If a robot's wrist tilts too far, this buffer has to catch it. The steel rim of the tool flange comes straight down on it, about 170 mm from the tilt axis, so each degree is 3 mm. Measured from the buffer's seat on the fork, the rim gets as near as 51 mm in normal work, and at about 18 mm other metal would meet. A runaway at full speed brings some 200 J, with the drive already cut. The foot is a steel plate, 50 × 40 × 6 mm, lying on the seat, and one M8 socket screw through it, 14 mm off its middle lengthwise, holds everything down. A 6 mm pin in the seat stands 4 mm up into a 6.5 mm hole in the plate, 4 mm off its middle toward the screw and 11 mm to one side, so that the buffer seats one way only. Oil mist and coolant are about. One goes on each side of the wrist, so 1,600 a year.

Between 51 and 18 mm I place the tip at 39. The rim stays 12 clear in normal work, and the rubber can give about 15 and still leave some 6 before metal meets. 200 J over 15 mm is a mean force near 13 kN.

A plain block would either hit hard at once or bottom out late. A wedge starts soft and stiffens: 9 across at the tip and 60 at the base, 46 wide. Whether it takes the full blow is still to be tested.

Nitrile stands the oil. The buffer is pressed in a mould straight onto the steel plate and bonds to it, wrapping its edges, so the screw clamps steel and never rubber. A peg in the mould fills the plate's pin hole meanwhile, or rubber would run in and keep the plate off its seat. The screw's well is 15 across at the plate and opens by 1° so that the core draws. It comes out on the wedge's slope, beside the tip, which stays whole. The ends have the same 1° of draft.

The part in CadQuery (millimetres):

```python
"""Stop block. A buffer of hard rubber, bonded on its plate. On its seat: x lengthwise, away from the tilt axis, z toward the rim of the tool flange,
which meets it squarely at 124 degrees of tilt and has 5 degrees to come to rest in."""

from math import radians, tan
import cadquery as cq

DRAFT = 1
STOP_BASE = 60
STOP_TIP = 9
STOP_H = 39
STOP_W = 46
STOP_SCREW = (-14, 0)
STOP_SINK_D = 15
STOP_PLATE = (50, 40, 6)

stop_outline = (
    cq.Workplane("XZ")
    .polyline([(-STOP_BASE / 2, 0), (STOP_BASE / 2, 0), (STOP_BASE / 2, 2), (STOP_TIP / 2, STOP_H), (-STOP_TIP / 2, STOP_H), (-STOP_BASE / 2, 2)])
    .close()
    .extrude(STOP_W, both=True)
    .edges("|Y and >Z")
    .fillet(2)
)

stop_plate = (
    cq.Workplane("XY")
    .box(*STOP_PLATE, centered=(True, True, False))
    .edges("|Z")
    .fillet(3)
)

stop_wedge = (
    cq.Workplane("XY")
    .rect(STOP_BASE, STOP_W)
    .extrude(STOP_H, taper=DRAFT)
    .intersect(stop_outline)
)

r, seat = STOP_SINK_D / 2, STOP_PLATE[2]
sink = cq.Solid.makeCone(r, r + STOP_H * tan(radians(DRAFT)), STOP_H, pnt=cq.Vector(*STOP_SCREW, seat))

result = stop_wedge.cut(stop_plate).cut(cq.Workplane(obj=sink))
```
